- A reducer hangs on a cart's drive shaft. This part stops its case from turning with the shaft.
- Datum: the reducer's flat face toward the wheel; origin on the output axis, x along the cart, y up.
- Four M12 threads in that face: x ±62, y 112 and x ±45, y 190.
- A rubber bush ties the part to the wheel's bracket. It sits in a steel sleeve 80 mm outside and 60 mm long, axis at x 135, y 150, one end level with the reducer's face. The sleeve will be welded to this part.
- A raised ring on the face, 116 mm across, surrounds the output.
- Within 100 mm of the output axis, 20 mm is free in front of the face.
- Torque: 1,500 N m either way, from motor peak or brake.
- Yearly need: 60.

The bush lies 202 mm from the output axis, so 1,500 N m puts 7.4 kN on it. A flat plate on the reducer's face takes that mostly in its own plane.

The force acts 24 mm in front of the plate's middle, because the sleeve is 60 mm long. That bends and twists the plate with up to 0.18 kN m. At 12 mm thick and 122 mm high it sees about 60 MPa, and it stays within the 20 mm of room.

The outline is laser-cut from S235. Its lower edge at y 90 passes the raised ring, and the corners have 18 mm radii. The sleeve's hole is 80.4 mm, a loose fit for welding. The 13.5 mm bolt holes suit M12; the worst bolt carries about 4.1 kN of shear.

CAD program (CadQuery, mm):

```python
"""Torque arm."""

import cadquery as cq

ARM_T, ARM_PIN, ARM_BOLTS, ARM_BOSS_D = 12, (135, 150), ((-62, 112), (62, 112), (-45, 190), (45, 190)), 80
CLEAR = {3: 3.4, 4: 4.5, 6: 6.6, 8: 9, 10: 11, 12: 13.5, 16: 17.5}

piece = (
    cq.Workplane("XY")
    .polyline([(-84, 90), (ARM_PIN[0] + 56, 90), (ARM_PIN[0] + 56, 212), (-66, 212)])
    .close()
    .extrude(ARM_T)
    .edges("|Z")
    .fillet(18)
)
piece = (
    piece.faces(">Z")
    .workplane(origin=(0, 0, 0))
    .pushPoints(ARM_BOLTS)
    .hole(CLEAR[12])
)
piece = (
    piece.faces(">Z")
    .workplane(origin=(0, 0, 0))
    .pushPoints([ARM_PIN])
    .hole(ARM_BOSS_D + 2 * 0.2)
)

result = piece
```
